- Drives the rotor gear of a toy drone from a small motor; four per drone, 800,000 a year.
- Datum: the motor's front face, distances outward along its shaft.
- Shaft: smooth, 1.0 mm diameter, 5 mm long. A boss 2.5 mm across stands 0.5 mm out from the face.
- Mating crown wheel: 32 teeth, cut for an 8-tooth spur pinion of module 0.4, 20°, profile shifted by +0.3. Its teeth span 2.1 to 2.8 mm from the datum. Their tips lie 1.36 mm from the motor's axis, their roots 2.32 mm.
- A wall passes 2.5 mm from the axis, up to 1.1 mm from the datum.
- Torque: 1 mN m steady, 3.2 mN m stalled. Speed: up to 32,000 rpm.
- No lubrication after assembly; some dust.

The smooth shaft offers nothing to key on, so grip has to carry the torque. The bore is 0.95 mm, an interference of 0.05 mm held within 0.03 mm. The pinion is 4.2 mm long although the wheel uses only 0.7 mm of its teeth. The rest is there to hold the shaft.

PA6 stretches over the shaft without splitting, and runs quietly when dry. A stall puts 3.2 ÷ 1.6 = 2 N on the teeth. The shifted profile thickens their roots, which eight standard teeth would undercut. About 0.7 mm of plastic remains between root and bore.

Injection moulding forms the teeth directly. A plain collar, 0.8 mm long, faces the motor and takes the gate, so no gate mark reaches a tooth. It clears the wall by nearly 0.3 mm. A countersink leads the shaft in.

The model, in CadQuery:

```python
"""Pinion. z = 0 is the collar's face toward the motor, 0.8 mm out from the motor's front face; z runs outward along the shaft."""

import math
import cadquery as cq

GAP = 0.1
LEAD_IN = 0.3
MOTOR_SHAFT = 1
MOTOR_SHAFT_L = 5
MOTOR_X = -9
MODULE = 0.4
PINION_TEETH = 8
PRESSURE_ANGLE = 20
SHIFT = 0.3
WHEEL_ADDENDUM, TIP_CLEARANCE = 0.9 * MODULE, 0.2
PINION_X, PINION_COLLAR = -8.2, 0.8
PINION_FACE = MOTOR_X + MOTOR_SHAFT_L - PINION_X - PINION_COLLAR  # it is pressed on until the shaft's end meets the flat anvil
PINION_PRESS = 0.05


def cos(degrees):
    return math.cos(math.radians(degrees))


def tan(degrees):
    return math.tan(math.radians(degrees))


def involute(angle):
    return math.tan(angle) - angle


PITCH_R = MODULE * PINION_TEETH / 2
BASE_R = PITCH_R * cos(PRESSURE_ANGLE)
PINION_TIP, WHEEL_TIP = PITCH_R + (SHIFT + 1) * MODULE, PITCH_R + SHIFT * MODULE - WHEEL_ADDENDUM  # both from the motor's axis


def half_tooth(radius):
    """Half the angle that a tooth of the pinion spans at this radius, in radians."""
    at_pitch = (math.pi / 2 + 2 * SHIFT * tan(PRESSURE_ANGLE)) / PINION_TEETH
    return at_pitch + involute(math.radians(PRESSURE_ANGLE)) - involute(math.acos(min(BASE_R / radius, 1)))


root, tip = WHEEL_TIP - TIP_CLEARANCE, PINION_TIP
flank = [(r * math.cos(half_tooth(r)), r * math.sin(half_tooth(r))) for r in (BASE_R, PITCH_R, (PITCH_R + tip) / 2, tip)]
foot = (root - GAP, 0.7 * flank[0][1])
other_flank = [(x, -y) for x, y in reversed(flank)]
tooth = (
    cq.Workplane("XY", origin=(0, 0, PINION_COLLAR))
    .moveTo(*foot)
    .lineTo(*flank[0])
    .spline(flank[1:], includeCurrent=True)
    .lineTo(*other_flank[0])
    .spline(other_flank[1:], includeCurrent=True)
    .lineTo(foot[0], -foot[1])
    .close()
    .extrude(PINION_FACE)
)

pinion = (
    cq.Workplane("XY")
    .circle(tip + GAP)
    .extrude(PINION_COLLAR)
    .union(cq.Workplane("XY", origin=(0, 0, PINION_COLLAR)).circle(root).extrude(PINION_FACE))
)
for i in range(PINION_TEETH):
    pinion = pinion.union(tooth.rotate((0, 0, 0), (0, 0, 1), i * 360 / PINION_TEETH))
pinion = (
    pinion.faces("<Z")
    .workplane(origin=(0, 0, 0))
    .cskHole(MOTOR_SHAFT - PINION_PRESS, MOTOR_SHAFT + 2 * LEAD_IN, 90)
)

result = pinion
```
